When a sonar rack of about 4 kg and its aluminium tube are slid together, something must guide them so that the rack's frames do not scrape the bore. This part does so, one on each side under the rack's tray. From the tube's axis, the tray's underside is 103 mm down; the screws come through it 83 mm to the side, M3, at the middle and 134 mm either way.

The tray is 370 mm long, between two end frames of 146 mm radius. The tube's bore is 296 mm, unmachined, with a small step near its mouth. Once home, the rack hangs from its ends and this part should touch nothing. Twenty-four are needed a year.

Acetal slides on the tube without grease and does not scratch it. A sawn strip is enough for a load of a few kilograms.

The strip is 12 mm wide and 368 mm long, 1 mm short of the frame at each end. Its sole is bevelled to follow the bore, so it is about 23 mm high on the inner side and 15 mm on the outer. Both lower edges lie on a radius of 147.6 mm. That is 0.4 mm clear of the bore when the rack hangs, yet 1.6 mm outside the frames' rims, so under the rack's weight the rail touches first. It guards the underside only: a tube held more than 2 mm low scrapes on the frames' upper rims, so hold the tube up against the rails as it slides.

The ends slope at 45 degrees like a sledge's, which lifts the rail over the step at the tube's mouth. Three M3 threads, 11 mm deep, are tapped from above, so no screw head can reach the bore.

The part in CadQuery (millimetres):

```python
"""Payload rail. The origin is the middle of its top face, 103 below the tube's axis and 83 to the side; y runs along the tube, x outward and z up."""

from math import radians, sqrt, tan
import cadquery as cq

PORT_D = 12.7
PORT_PITCH = 1.27
SLEEVE_M = 16
PROBE_D = 24
DECK = -100
TRAY_T = 3
TRAY_H = 40
TRAYS = {"Payload": (580, 950), "Battery": (1198, 2126), "Electronics": (2496, 3235)}
RAIL_W, RAIL_X, RAIL_R, RAIL_END, RAIL_SLOPE, RAIL_SCREW_END = 12, 83, 147.6, 1, 45, 50  # RAIL_R is 0.4 clear of the bore, and outside the frames' rims
PITCH = {2.5: 0.45, 3: 0.5, 4: 0.7, 5: 0.8, 6: 1, 8: 1.25, 10: 1.5, 12: 1.75, PORT_D: PORT_PITCH, SLEEVE_M: 1.5, PROBE_D: 1.5}
TAP_DRILL = {2.5: 2.05, 3: 2.5, 4: 3.3, 5: 4.2, 6: 5, 8: 6.8, 10: 8.5, 12: 10.2, PORT_D: 11.5, PROBE_D: 22.5}


def tapped(places, m, thread):
    """The room that drills and taps take out."""
    d, depth = TAP_DRILL[m], thread + 3 * PITCH[m]
    tool = (
        cq.Workplane("XZ")
        .polyline([(0, 1), (m / 2, 1), (m / 2, -thread), (d / 2, -thread), (d / 2, -depth), (0, -depth - 0.3 * d)])
        .close()
        .revolve(360, (0, 0, 0), (0, 1, 0))
        .val()
    )
    return cq.Workplane("XY").pushPoints(places).eachpoint(lambda at: tool.moved(at))


def rail_length(name):
    return TRAYS[name][1] - TRAYS[name][0] - 2 * RAIL_END


RAIL_SCREWS = {name: [k * (rail_length(name) / 2 - RAIL_SCREW_END) for k in (-1, 0, 1)] for name in TRAYS}
RAIL_SECTION = [(-RAIL_W / 2, 0), (RAIL_W / 2, 0), *[(x, TRAY_T - DECK - sqrt(RAIL_R**2 - (RAIL_X + x) ** 2)) for x in (RAIL_W / 2, -RAIL_W / 2)]]
name = "Payload"

top = rail_length(name) / 2
bottom = top - TRAY_H / tan(radians(RAIL_SLOPE))
side = (
    cq.Workplane("YZ")
    .polyline([(-top, 0), (top, 0), (bottom, -TRAY_H), (-bottom, -TRAY_H)])
    .close()
    .extrude(RAIL_W, both=True)
)

result = (
    cq.Workplane("XZ")
    .polyline(RAIL_SECTION)
    .close()
    .extrude(rail_length(name) / 2, both=True)
    .intersect(side)
    .cut(tapped([(0, y) for y in RAIL_SCREWS[name]], 3, 11))
)
```
